Ten times a year we need the backbone of a soft robotic fish tail, which is also its return spring and its bare fin. From its front edge, the first 10 mm are glued in a slot 0.6 mm wide and 60 mm high. Silicone actuators, 20 mm high, are bonded to both faces from 11 to 111 mm, and bend it 50 degrees each way over 87 mm of its length. They can spare 0.012 N m for bending it. From 118 mm on it is free, for another 80 to 90 mm; there the water may push 0.2 N at the rear edge, and the fin should turn by less than 50 degrees. It works in fresh water and must spring back straight.

Two limits set the stiffness: the actuators can spare only 0.012 N m, and the fin must not fold. PET sheet is springy, bears water and takes silicone glue once roughened and primed.

At 0.4 mm thick and 59.4 mm high its bending stiffness is about 890 N mm² (2,800 x 59.4 x 0.4³ / 12). Bent to a 100 mm radius it takes 0.009 N m; 0.5 mm sheet would take 0.017. The fin turns about 44 degrees under 0.2 N (0.2 x 83² / (2 x 890) rad); 0.3 mm sheet has 0.42 of the stiffness and would fold. The strain peaks near 0.4%, at the fin's root (0.2 x 0.2 x 83 / 890), so the sheet springs back.

The height leaves 0.3 mm at each end of the slot. The length is 201 mm. With no holes or steps the outline is a plain rectangle, cut by laser without a tool.

The model, in OpenSCAD:

```openscad
// Foil. Backbone, return spring and fin: one rectangle of shim stock.
//
// x runs rearward from the tail's nose, 16 mm ahead of the foil's front edge.

$fn = 96;

FOIL_THICK = 0.4;
FOIL_HEIGHT = 59.4;
FOIL_FRONT = 16;
FOIL_FREE = 170; // from the start of the bend to the tip
BEND_START = 47;
FOIL_TIP = BEND_START + FOIL_FREE;

module foil() {
    translate([FOIL_FRONT, -FOIL_THICK / 2, -FOIL_HEIGHT / 2])
        cube([FOIL_TIP - FOIL_FRONT, FOIL_THICK, FOIL_HEIGHT]);
}

foil();
```
